Behind a motor control centre's vertical cable wireway lies the live bus. A wall must keep a 12 mm test finger out, carry cable ties and sockets, and stay the ladder on its left against 200 N sideways.

In mm: x from the section's left side, z from its base.
- The wall lies on two flanges in one plane: the ladder's, x 388–412, and a rail's, x 481–506. The ladder's web stands in front, x 388–390, bend radius 2.
- No. 10 screws: at x 403, z 467.6, 749, 962.9, 1,128, 1,293.1, 1,537, 1,788.4; at x 492, z 235, 565.2, 730.3, 1,720.9, 1,886, 2,051.1.
- Free height: z 152.4–2,129.
- It enters through a front gap 69 wide.
- Customers may add up to eight network sockets, each in a 22 × 20 opening at x 429, with a No. 10 screw 13 right, 15 up from its middle. Unused openings stay shut.
- Yearly need: 2,000.

Eight openings that stay shut until wanted decide the process. A turret punch shears each knockout free but for small tabs and presses it back to 0.5 mm proud of the front, so that it can be knocked out on site; a laser would have to trace each outline, and would leave an open slit. With 16,000 knockouts a year that suits the turret, working in 2 mm DC01, painted afterwards.

Each knockout is sheared right through except at two tabs 2 mm wide, in the middle of its left and right edges. Where they join the plate they are 1.5 mm thick, so at 250 MPa they give way at 1.5 kN. Merely pressed 0.5 mm out, a knockout would hang on its whole 79 mm edge, take 30 kN to shear and never come out on site. The model draws the shear as a slit 0.1 mm wide, which the pressing back closes.

The plate is flat, 105 × 1,962 mm. It passes the 69 mm gap turned nearly edge on. It starts at x 393, 1 mm clear of the ladder's bend, and ends at x 498, so it laps the ladder's flange by 19 mm and the rail's by 17.

Thirteen 5.5 mm holes take the screws. With seven of them on the ladder and six on the rail, a sideways push on the ladder runs through the sheet in its own plane, where it is stiffest.

Further 4.1 mm pilots let No. 10 screws hold sockets and cable ties. All of them lie between the two flanges: the rail's has no holes to suit them, so a screw there would stop as soon as it is through the 2 mm sheet. The largest open hole is 8 mm, too small for the test finger.

The model, in CadQuery:

```python
"""Inner wireway cover."""

import cadquery as cq

WIDTH = 508
HEIGHT = 2286
MID = HEIGHT / 2
WIREWAY = 152.4  # height of the top and bottom wireways
PITCH, SPACES = 165.1, 12
SILL = 5  # from a unit step up to the edges that carry its pan
LEVELS = [WIREWAY + SILL + PITCH * k for k in range(SPACES)]  # where a pan can lie
ROWS = [WIREWAY + PITCH * (k + 0.5) for k in range(SPACES)]  # where a unit can plug in
SHEET = 2
RELIEF = 3
PILOT_10, CLEAR_10 = 4.1, 5.5  # holes for #10-32 thread-cutting screws (type F); the pilot is the tap drill's size
RAIL_HOLE_X = 16
TOP_PAN_Z = 2127
INNER_X, INNER_Z = (393, 498), (162, TOP_PAN_Z - RELIEF)
INNER_SCREWS = [(WIDTH - RAIL_HOLE_X, ROWS[k]) for k in (0, 2, 3, 9, 10, 11)]
ACCESSORY_X = 452  # between the flanges, so that a screw can pass through
ACCESSORY_Z = (MID - 394, MID + 394)
STAY_LEVELS, STAY_DROP = (2, 5, 6, 7, 10), 20  # further screws stay the ladder behind these rungs
LADDER_SCREWS = [(403, z) for z in sorted([*ACCESSORY_Z, *[LEVELS[k] - STAY_DROP for k in STAY_LEVELS]])]
KNOCKOUT, KNOCKOUT_R, KNOCKOUT_RISE = (22, 20), 3, 0.5  # for network sockets; they stand a little proud of the inner cover
KNOCKOUT_TAB, KNOCKOUT_SLIT = 2, 0.1  # two tabs hold each knockout; elsewhere it is sheared through, which is drawn as a slit
KNOCKOUTS = [(429, z) for z in (294, 489, 683, 850, 1161, 1587, 1681, 1776)]
SOCKET_SCREW = (13, 15)  # from the middle of a knockout
INNER_HOLES = [*[(472, z) for z in (215, 388, 424, 488, ROWS[2])], *[(x, ROWS[k]) for x in (432, 472) for k in (9, 11)],
               *[(x + SOCKET_SCREW[0], z + SOCKET_SCREW[1]) for x, z in KNOCKOUTS],
               *[(ACCESSORY_X, z) for z in ACCESSORY_Z]]  # for cable ties, sockets and terminal rails
INNER_PORT, INNER_PORT_AT = 8, (472, 532)

# bars that stay across the openings; their ends are the knockouts' tabs
tabs = (
    cq.Workplane("XZ")
    .pushPoints(KNOCKOUTS)
    .rect(2 * KNOCKOUT[0], KNOCKOUT_TAB)
    .extrude(SHEET)
    .translate((0, -KNOCKOUT_RISE, 0))
)

openings = (
    cq.Workplane("XZ")
    .pushPoints(KNOCKOUTS)
    .rect(*KNOCKOUT)
    .extrude(SHEET)
    .edges("|Y")
    .fillet(KNOCKOUT_R)
    .cut(tabs)
)

knockouts = (
    cq.Workplane("XZ")
    .pushPoints(KNOCKOUTS)
    .rect(KNOCKOUT[0] - 2 * KNOCKOUT_SLIT, KNOCKOUT[1] - 2 * KNOCKOUT_SLIT)
    .extrude(SHEET)
    .edges("|Y")
    .fillet(KNOCKOUT_R - KNOCKOUT_SLIT)
    .translate((0, -KNOCKOUT_RISE, 0))
)

cover = (
    cq.Workplane("XZ")
    .moveTo(sum(INNER_X) / 2, sum(INNER_Z) / 2)
    .rect(INNER_X[1] - INNER_X[0], INNER_Z[1] - INNER_Z[0])
    .extrude(SHEET)
    .pushPoints(INNER_SCREWS + LADDER_SCREWS)
    .circle(CLEAR_10 / 2)
    .cutThruAll()
    .pushPoints(INNER_HOLES)
    .circle(PILOT_10 / 2)
    .cutThruAll()
    .pushPoints([INNER_PORT_AT])
    .circle(INNER_PORT / 2)
    .cutThruAll()
    .cut(openings)
    .union(knockouts)
)

result = cover
```
